A generator set of up to 1,200 kg stands on two folded skids and is dragged on them, and each skid needs a stiffener near either end that carries load between its foot and the sill above. Measured from the outer face of the skid's web and from the ground, the foot reaches 60 mm outward with its upper face at 4.76 mm, the sill's underside lies at 200 mm, and the bend between web and foot has an inside radius of 9 mm. Riding over a 50 mm timber can put half the weight on one stiffener, 1,200 x 9.81 / 2 = 5.9 kN, outdoors in wet and mud; we need 1,600 a year.

The load runs straight up from the foot to the sill, so a flat upright plate is enough. It is laser-cut from 4.76 mm S235, welded to web, foot and sill, and coated with the base.

It fills the full height between foot and sill. Without it, a timber under the foot's outer edge would bend the foot about the web on a 60 mm arm. The plate is 58 mm deep, so it stays 2 mm inside the foot's edge.

The lower inner corner is cut off by 12 x 12 mm, because a square corner would ride on the 9 mm bend and hold the plate off both faces.

A 30 mm hole near the middle leaves the weakest section: (58 - 30) x 4.76 = 133 mm2. At 5.9 kN that is 44 MPa, far below the steel's 235 MPa.

CAD program (build123d, mm):

```python
"""Skid gusset."""

from itertools import pairwise
from build123d import *

X = Vector(1, 0, 0)
CUT = Mode.SUBTRACT
PLATE = 4.76
SKID_H = 200
SKID_RECESS = 60


def outline(*corners):
    """A polygon; a third number rounds that corner."""
    area = sum(a[0] * b[1] - a[1] * b[0] for a, b in pairwise((*corners, corners[0])))
    with BuildSketch() as sketch:
        Polygon(*[c[:2] for c in (corners if area > 0 else corners[::-1])], align=None)
        for c in corners:
            if len(c) > 2 and c[2]:
                fillet(sketch.vertices().sort_by_distance((*c[:2], 0))[0], c[2])
    return sketch.sketch


def discs(d, at=((0, 0),), bore=0):
    with BuildSketch() as sketch:
        with Locations(*at):
            Circle(d / 2)
            if bore:
                Circle(bore / 2, mode=CUT)
    return sketch.sketch


def prism(section, axis, start, end, mode=Mode.ADD):
    """Extrudes a section along X (drawn in y, z), Y (x, z) or Z (x, y)."""
    plane = Plane.YZ.offset(start) if axis.X else Plane.XZ.offset(-start) if axis.Y else Plane.XY.offset(start)
    extrude(plane * section, amount=end - start, dir=axis, mode=mode)


def about(width, centre=0):
    return centre - width / 2, centre + width / 2


with BuildPart() as part:
    prism(outline((12, PLATE), (SKID_RECESS - 2, PLATE), (SKID_RECESS - 2, SKID_H), (0, SKID_H), (0, PLATE + 12)), X, *about(PLATE))
    prism(discs(30, [(SKID_RECESS / 2, SKID_H / 2)]), X, *about(PLATE), CUT)

result = part.part
```
